The controller of a field robot sits in a shallow box on two slotted posts, and this is the box's rear wall. From its middle (X across, Y up), the posts are 20 mm wide at X ±47 and take M4 screws at Y -62 and 50. A cover whose inside is 168 x 146 mm goes round it from the front and presses a foam seal 3 mm wide along its edge. Two M4 screws hold the cover at (±76, -60), and two at (±41, 63) hold it together with a sign; they need threads 25 mm ahead of the posts. A 130 x 70 mm circuit board stands 6 mm ahead of the posts on M3 screws at (±60, 36), (±60, -24) and (0, -11). Eight leads, each 3 mm thick, must leave to the rear. The box may be pushed from the front with 80 N, outdoors; one is made a year.

A flat plate does it all, so I cut it by laser from 1.5 mm 5052-H32, with no bends. At 167 x 145 mm it has 0.5 mm of play inside the cover all round.

Press-in standoffs give the threads: M4 ones 25 mm long for cover and sign, M3 ones 6 mm long for the board. Their backs are flush, so the plate lies flat on the posts. The upper M4 pair stands right in front of the posts, which takes a push on the sign there without bending the plate. The lower M4 pair stands only 7.5 mm from the plate's side edges, and such standoffs ask for about 8 mm, or the edge bulges into the 0.5 mm of play. A plate wide enough for that, 168 mm, would have no play at all. So I have a steel block clamped against the edge while they are pressed in.

The leads leave through two 16 mm holes at (±22, -59), each for a grommet with four bores. They lie between the posts, whose inner faces are at X ±37, and low down.

The seal takes up the outermost 3 mm, and every hole stays inside it. So the only ways for water through the plate are the grommets, the standoffs and the screws.

The model, in CadQuery:

```python
"""Controller back."""

import cadquery as cq

CLEAR = {2: 2.2, 3: 3.4, 3.5: 4, 4: 4.5, 5: 5.5}  # clearance holes
STANDOFF_D = {3: 4.2, 4: 7.1}  # press-in standoffs
THIN = 1.5  # thickness of the plate
WALL = 2  # of the cover
UPRIGHT_X = 47
COVER_W = 172
COVER_H = 150
BACK_W, BACK_H = COVER_W - 2 * WALL - 1, COVER_H - 2 * WALL - 1
SIGN_SCREWS, COVER_SCREWS = [(s * 41, 63) for s in (-1, 1)], [(s * 76, -60) for s in (-1, 1)]  # a steel block backs the side edge while the cover's standoffs are pressed in
SLOT_SCREWS = [(s * UPRIGHT_X, y) for s in (-1, 1) for y in (-62, 50)]
GROMMET_D = 16
BACK_GROMMETS = ((-22, -59), (22, -59))
CONTROL_Y = 6
CONTROL_HOLES = [(x, y) for x in (-60, 60) for y in (-30, 30)] + [(0, -17)]


back = (
    cq.Workplane("XY")
    .box(BACK_W, BACK_H, THIN, centered=(True, True, False))
    .edges("|Z")
    .fillet(3)
)
for d, points in (
    (STANDOFF_D[4], SIGN_SCREWS + COVER_SCREWS),
    (STANDOFF_D[3], [(x, y + CONTROL_Y) for x, y in CONTROL_HOLES]),
    (CLEAR[4], SLOT_SCREWS),
    (GROMMET_D, BACK_GROMMETS),
):
    back = back.faces(">Z").workplane(origin=(0, 0, THIN)).pushPoints(points).hole(d)

result = back
```
